The long side of a cutting machine's bed is a ladder of two steel tubes, one above the other. This part is the upright between them.

- Datum: middle of the lower tube's top face. The upper tube's underside is 119.5 mm above it.
- Both tubes are 150 mm wide, with outer corners rounded to 16 mm, run lengthwise and share one centre plane. Leave room beside the upright for a joint along each side.
- Load from above: 4 kN, from the gantry's end, the sheet and the dead weight.
- Lengthwise load at the top: 3 kN, when the gantry hits its stops.
- The finished frame goes through a furnace at 600 °C, and both ends of the upright are closed by then.
- 2,400 a year.

The upright only has to hold two tubes apart and join well to both, so a piece of S235 hollow section, sawn square to 119.5 mm, does it. The section is 120 x 100 x 8 mm, with the 120 across the bed. That leaves 15 mm of the 150 mm tube on each side for a fillet weld. The tube's flat is only 118 mm wide, so the weld lies on the rounded corner; this drops just 1.2 mm in the first 5 mm, and a 5 mm fillet still fits.

Strength does not decide the wall. The 4 kN gives 4,000 / 3,100 = 1.3 MPa. The 3 kN bends the post between its two fixed ends with 3,000 x 60 N·mm, or about 2 MPa.

Once welded, the post is a sealed chamber. At 600 °C its air would reach about three times its pressure, so one 6.5 mm vent is drilled through a 120 mm wide face at mid-height.

CAD program (FreeCAD, mm):

```python
"""Post. Its origin is at mid-height, 59.75 above the lower tube's top face; x runs across the bed."""

import FreeCAD as App
import Part
from FreeCAD import Vector

BOTTOM = 194
SHEET = 2
TUBE_W = 150
FRAME_Z = BOTTOM + SHEET
RAIL_Z = 535
RAIL_PAD = (19.5, 3640)
TUBE_TOP, TOP_TUBE_H, LOW_TUBE_H = RAIL_Z - RAIL_PAD[0], 120, 80
LOW_TOP, WALLS = FRAME_Z + LOW_TUBE_H, {"top": 8, "lower": 8, "post": 8, "cross": 6, "leg": 8}
POST_H = TUBE_TOP - TOP_TUBE_H - LOW_TOP
Y = Vector(0, 1, 0)


def oblong(w, h, r, length):
    """A centred bar along z with its four long edges rounded."""
    bar = Part.makeBox(w, h, length, Vector(-w / 2, -h / 2, -length / 2))
    return bar.makeFillet(r, [e for e in bar.Edges if abs(e.CenterOfMass.z) < 0.001])


def box_tube(w, h, wall, length):
    return oblong(w, h, 2 * wall, length).cut(oblong(w - 2 * wall, h - 2 * wall, wall, length))


post = box_tube(TUBE_W - 30, 100, WALLS["post"], POST_H)
post = post.cut(Part.makeCylinder(6.5 / 2, WALLS["post"], Vector(0, -50, 0), Y))  # vent

result = post
Part.show(result)
```
